The thin deck of a rail-hung robot, 2 mm thick, hangs from two swivels and needs a stiffener under it that carries 5 kN along the robot and 1210 N m of pitching when the robot hits its buffers. From the deck's underside at the rear swivel's axis, the front axis lies at x = 433 mm; at each axis a 12 mm seat plate, 120 mm long, will be welded in, a 46 mm washer reaches down to 36 mm and an M12 head, 18 mm across, to 48 mm, and four M8 screws with 13 mm heads on a 92 mm circle, at 45° to x, are tightened from below. Between the axes a computer's top lies 46 mm under the deck, and cable glands leave 70 mm to each side of the middle; 60 are made a year, and the inside must be kept from rusting.

A flat plate can't take 1210 N m, but a channel that the deck closes to a box can. I bend it from 3 mm S355: 110 mm wide, 43 mm deep and 553 mm long, so that it runs 60 mm past each axis and holds the whole seat.

The depth is squeezed from both sides. Its web lies 4 mm under the swivel's washer and 3 mm above the computer. A 26 mm hole lets the M12 head through, and four holes of 14.5 mm at each swivel pass the M8 heads and their key.

Four 50 mm holes between the swivels let the powder gun reach the inside. They make the weakest section: with a deck strip of the same width it has 8.0 cm³, so 1210 N m gives 150 MPa. The 5 kN enters at the deck, 19 mm above the middle of this section's 6.2 cm². In the web, the bending from this offset adds 12 MPa and the thrust itself takes off 8: 154 MPa in all, against the 355 MPa at which S355 yields. Laser cutting makes all these holes in the flat, before two bends.

The part in build123d (millimetres):

```python
"""Spine."""

import math
from functools import cache
from build123d import *

def polar(r, angle, at=(0, 0)):
    return at[0] + r * math.cos(math.radians(angle)), at[1] + r * math.sin(math.radians(angle))


def ring(d, count, start=0, at=(0, 0)):
    """Points evenly spaced on a pitch circle."""
    return [polar(d / 2, start + k * 360 / count, at) for k in range(count)]


SPINE_W, SPINE_H, SPINE_T, SWIVEL_SEAT = 110, 43, 3, (120, 12)
BOGIE_X = {"front": 168, "rear": -265}
SPINE_X = (BOGIE_X["rear"] - SWIVEL_SEAT[0] / 2, BOGIE_X["front"] + SWIVEL_SEAT[0] / 2)
HOUSING_SCREWS = ring(92, 4, 45)
HIGH = (Align.CENTER, Align.CENTER, Align.MAX)
CUT = Mode.SUBTRACT


def outline(*corners, on=Plane.XY):
    """A closed sketch through corners (x, y), or (x, y, r) for a radius; a negative r is a chamfer."""
    if sum(a[0] * b[1] - a[1] * b[0] for a, b in zip(corners, corners[1:] + corners[:1])) < 0:
        corners = corners[::-1]
    with BuildSketch(on) as sketch:
        Polygon(*[c[:2] for c in corners], align=None)
        for x, y, r in (c for c in corners if len(c) == 3 and c[2]):
            (fillet if r > 0 else chamfer)(sketch.vertices().sort_by_distance((x, y, 0))[0], abs(r))
    return sketch.sketch


def beside(path, gap):
    """The path moved to its left."""
    normals = [Vector(a[1] - b[1], b[0] - a[0]).normalized() for a, b in zip(path, path[1:])]
    pairs = zip(normals[:1] + normals, normals + normals[-1:])
    return [tuple(Vector(p) + (m + n) * gap / (1 + m.dot(n)))[:2] for p, (m, n) in zip(path, pairs)]


def strip(path, t, r, on):
    """The section of a bent strip, t thick to the left of its path, with inner radius r."""
    left = [(b[0] - a[0]) * (c[1] - b[1]) > (b[1] - a[1]) * (c[0] - b[0]) for a, b, c in zip(path, path[1:], path[2:])]
    one = [(*p, q) for p, q in zip(path, [0, *(r + t * turn for turn in left), 0])]
    other = [(*p, q) for p, q in zip(beside(path, t), [0, *(r + t * (not turn) for turn in left), 0])]
    return outline(*one, *other[::-1], on=on)


def on(face, points):
    """Places on a face, given as a plane or as a height; their z points out of it."""
    plane = face if isinstance(face, Plane) else Plane.XY.offset(face)
    return [Location(plane) * Pos(*p) for p in points]


def holes(places, d, depth):
    with Locations(*places):
        Cylinder(d / 2, depth, align=HIGH, mode=CUT)


def moved(points, by):
    return [(x + by[0], y + by[1]) for x, y in points]


@cache
def make_spine():
    """A channel that the deck closes to a box; keys reach the swivels' screws through its web.

    z = 0 is the deck's underside; x = 0 lies 265 in front of the rear swivel's axis.
    """
    half, web = SPINE_W / 2, SPINE_T - SPINE_H
    with BuildPart() as part:
        extrude(strip([(-half, 0), (-half, -SPINE_H), (half, -SPINE_H), (half, 0)], SPINE_T, 2 * SPINE_T, Plane.YZ.offset(SPINE_X[0])), SPINE_X[1] - SPINE_X[0])
        for x in BOGIE_X.values():
            holes(on(web, [(x, 0)]), 26, SPINE_T)
            holes(on(web, moved(HOUSING_SCREWS, (x, 0))), 14.5, SPINE_T)
        holes(on(web, [(sum(SPINE_X) / 2 + x, 0) for x in (-114, -38, 38, 114)]), 50, SPINE_T)  # the powder gun reaches in here
    return part.part


result = make_spine()
```
